- **Job:** guide the coil spring of a wheel's swing arm, and end the arm's travel both ways.
- **Datum:** underside of a fixed 4 mm steel deck, which has a 6.6 mm hole on the rod's axis. The rod hangs from it.
- **Spring:** 22 mm outside, 1.8 mm wire, between the deck and the arm's seat.
- **Seat:** a 5 mm plate with its top 79 mm below the deck. The rod passes through its slot of 10 × 13 mm.
- **Travel:** the seat must meet a stop after rising 14.7 mm or falling 17.7 mm.
- **Stops:** rubber rings, 16 mm outside, 7.5 mm bore, 4 mm thick. A 15 × 1 mm washer for M5 backs the lower one.
- **Load:** 220 N upward when the wheel carries half the robot.
- **Number:** 600 a year, indoors.

One turned rod can do all three jobs, with its steps setting the travel. Nothing is welded to it, so free-cutting steel suits it, zinc plated.

The upper part is 16 mm across. The spring is 22 − 2 × 1.8 = 18.4 mm inside, which leaves 1.2 mm all round. The lower part is 8 mm: it passes the slot with 1 mm to spare on each narrow side, and grips the rubber rings.

The lengths follow from the travel:

- The shoulder that backs the upper ring lies 79 − 14.7 − 4 = 60.3 mm below the deck.
- The lower end lies at 79 + 5 + 17.7 + 4 = 105.7 mm, where the washer holds the second ring.

The top has a blind M6 thread, 14 mm deep, for a screw through the deck. The tip has a blind M5, 12 mm deep. The 220 N enters at the shoulder. Around the M6 thread about 170 mm² of steel remains, so it gives 1.3 MPa.

CAD program (CadQuery, mm):

```python
"""Spring rod. z = 0 is its lower end, and the deck's underside lies at z = 105.7; heights among the constants count from the floor."""

import math
import cadquery as cq

BASE_Z, BASE_T = 70, 8
PILLAR_THREAD = 14
LOW_PILLAR = 56
DECK_Z = BASE_Z + BASE_T + LOW_PILLAR
CHEEK_T = 5
AXLE_THREAD = 12
PIVOT_Y = -95
PIVOT_Z = 55
DROOP, BUMP = 6, 5  # the wheel drops 9.9 and rises 8.3; the foot and the crest of a 1:12 ramp ask for 7.9
SPRING_Y = 65
ROD_D = 16
ROD_TIP = 8
BUFFER_T = 4
DROOP_GAP, BUMP_GAP = (round((SPRING_Y + ROD_D / 2 - PIVOT_Y) * math.tan(math.radians(swing)), 1) for swing in (DROOP, BUMP))
ROD_SHOULDER, ROD_END = PIVOT_Z + BUMP_GAP + BUFFER_T, PIVOT_Z - CHEEK_T - DROOP_GAP - BUFFER_T
PITCH = {2.5: 0.45, 3: 0.5, 4: 0.7, 5: 0.8, 6: 1, 8: 1.25}
RUN_OUT = 4  # pitches that a blind hole is drilled past its thread


def turned(*corners):
    """A body of revolution from corners (diameter, z)."""
    return (
        cq.Workplane("XZ")
        .polyline([(d / 2, z) for d, z in corners])
        .close()
        .revolve(360, (0, 0, 0), (0, 1, 0))
    )


def blind_thread(d, depth):
    """The room of a tapped hole that goes up from z = 0."""
    core, deep = d - PITCH[d], depth + RUN_OUT * PITCH[d]
    return turned((0, 0), (d, 0), (d, depth), (core, depth), (core, deep), (0, deep + 0.3 * core))


shoulder, top = ROD_SHOULDER - ROD_END, DECK_Z - ROD_END
rod = (
    turned((0, 0), (ROD_TIP - 0.6, 0), (ROD_TIP, 0.3), (ROD_TIP, shoulder), (ROD_D - 1, shoulder), (ROD_D, shoulder + 0.5), (ROD_D, top - 0.5), (ROD_D - 1, top), (0, top))
    .cut(blind_thread(5, AXLE_THREAD))
    .cut(blind_thread(6, PILLAR_THREAD).rotate((0, 0, 0), (1, 0, 0), 180).translate((0, 0, top)))
)

result = rod
```
